Please draw the stationary contact of a 12 V, 10 mA key switch. It joins a board terminal to a contact point that must hardly move under 0.16 N.

Datum: pin tips at z 0, switch axis at x 0, y 0, y to the rear.

- Terminal at (-3.81, 2.54), for a 1.5 mm board hole. It passes a nylon floor, z 3.35 to 4.3, by a slot 1.0 × 0.4 mm. Sockets push it upward.
- A 0.25 mm contact wire, 1.4 long, lies across the rear face at x 0, z 10.85. The moving contact meets it at y 3.58.
- Nylon ribs up to z 6.5 hold the leaf: one in front, |x| below 0.7, face at y 3.1; two behind, |x| 1.1 to 1.8, faces at y 3.3.
- A plunger passes in front, rear face at y 2.75. Its legs, |x| 2.7 to 3.55, reach back to y 3.67 and down to z 5.4. Moving fingers work beyond |x| 2.5.
- The cover's rim lies at z 8.9 beyond |x| 4.1.

Quantity: 20 million a year.

Stiffness and a cheap, repeatable shape decide this piece. I stamp it from 0.3 mm phosphor bronze in a progressive die, and the contact wire is welded on there while the strip is flat.

The blade is 3.6 mm wide at y 3.2, which leaves 0.3 mm to the plunger and 0.7 to the fingers. Above the ribs 4.35 mm stands free, so 0.16 N bends it 0.16 × 4.35³ / (3 × 110 000 × 0.0081) = 0.005 mm. The ribs leave 0.2 mm for 0.3 mm of metal and so clamp it.

The terminal lies 0.66 mm further forward than the blade. A link 0.8 mm high joggles across to it at floor level and stays 0.3 mm under the plunger's leg.

Barbs, 1.2 mm across, bite into the ends of the 1.0 mm slot. A strut rises from the link to z 8.8, just under the cover's rim, so a tight socket can't push the leaf up.

CAD program (OpenSCAD, mm):

```openscad
// Fixed leaf.

$fn = 96;

EPS = 0.01;
CORNER_R = 0.3;
UNDER_Z = 3.35;
FLOOR_Z = 4.3;
SEAM_Z = 8.9;
FIXED_PIN = [-3.81, 2.54];
PIN_W = 0.8;
// the barbs bite into the floor
SHANK_W = 1.0;
SHANK_LEAD = 0.4;
BARB = 0.1;
BARB_Z = 3.9;
PIN_EDGE = [
    [PIN_W / 2, UNDER_Z - SHANK_LEAD],
    [SHANK_W / 2, UNDER_Z],
    [SHANK_W / 2 + BARB, BARB_Z],
    [SHANK_W / 2, BARB_Z],
    [SHANK_W / 2, FLOOR_Z + EPS]  // runs into the link
];
LEAF_TOP_Z = SEAM_Z - 0.1;  // the cover's rim keeps a socket from pushing the leaves up
FIXED_T = 0.3;
FIXED_Y = 3.2;
FIXED_W = 3.6;
FIXED_Z = 11.4;
LINK_H = 0.8;
LINK_END = -4.7;
STRUT_W = 0.75;
JOG_X = -2.15;
JOG_ANGLE = 40;
JOG_R = 0.6;  // inside of the bends
JOG_RUN = (FIXED_Y - FIXED_PIN[1]) / tan(JOG_ANGLE);

function arc(c, r, from, to, steps = 12) =
    [for (i = [0:steps]) let (a = from + (to - from) * i / steps) c + r * [cos(a), sin(a)]];

// Solder pin with its barbed shank, in x and z
module pin_outline(x) {
    translate([x, 0]) {
        hull()
            for (z = [PIN_W / 2, FLOOR_Z - PIN_W / 2])
                translate([0, z]) circle(d = PIN_W);
        polygon(concat(
            PIN_EDGE,
            [for (i = [len(PIN_EDGE) - 1:-1:0]) [-PIN_EDGE[i][0], PIN_EDGE[i][1]]]
        ));
    }
}

module blade() {
    translate([0, FIXED_Y, 0])
        rotate([90, 0, 0])
            linear_extrude(FIXED_T, center = true)
                hull() {
                    translate([-FIXED_W / 2, FLOOR_Z])
                        square([FIXED_W, FIXED_Z - FLOOR_Z - CORNER_R]);
                    for (side = [-1, 1])
                        translate([side * (FIXED_W / 2 - CORNER_R), FIXED_Z - CORNER_R])
                            circle(r = CORNER_R);
                }
}

// A joggled link passes under the stem's cam leg to the pin
module link() {
    mid_r = JOG_R + FIXED_T / 2;
    setback = mid_r * tan(JOG_ANGLE / 2);
    blade_bend = [JOG_X + setback, FIXED_Y - mid_r];
    pin_bend = [JOG_X - JOG_RUN - setback, FIXED_PIN[1] + mid_r];
    back = concat(
        arc(blade_bend, JOG_R + FIXED_T, 90, 90 + JOG_ANGLE),
        arc(pin_bend, JOG_R, 270 + JOG_ANGLE, 270)
    );
    front = concat(
        arc(pin_bend, JOG_R + FIXED_T, 270, 270 + JOG_ANGLE),
        arc(blade_bend, JOG_R, 90 + JOG_ANGLE, 90)
    );
    translate([0, 0, FLOOR_Z])
        linear_extrude(LINK_H)
            polygon(concat(
                [[0, FIXED_Y + FIXED_T / 2]],
                back,
                [[LINK_END, FIXED_PIN[1] + FIXED_T / 2], [LINK_END, FIXED_PIN[1] - FIXED_T / 2]],
                front,
                [[0, FIXED_Y - FIXED_T / 2]]
            ));
}

// Pin, and the strut that rises from it to the cover
module pin() {
    translate([0, FIXED_PIN[1], 0])
        rotate([90, 0, 0])
            linear_extrude(FIXED_T, center = true)
                pin_outline(FIXED_PIN[0]);
}

module strut() {
    translate([LINK_END, FIXED_PIN[1] - FIXED_T / 2, FLOOR_Z])
        cube([STRUT_W, FIXED_T, LEAF_TOP_Z - FLOOR_Z]);
}

union() {
    blade();
    link();
    strut();
    pin();
}
```
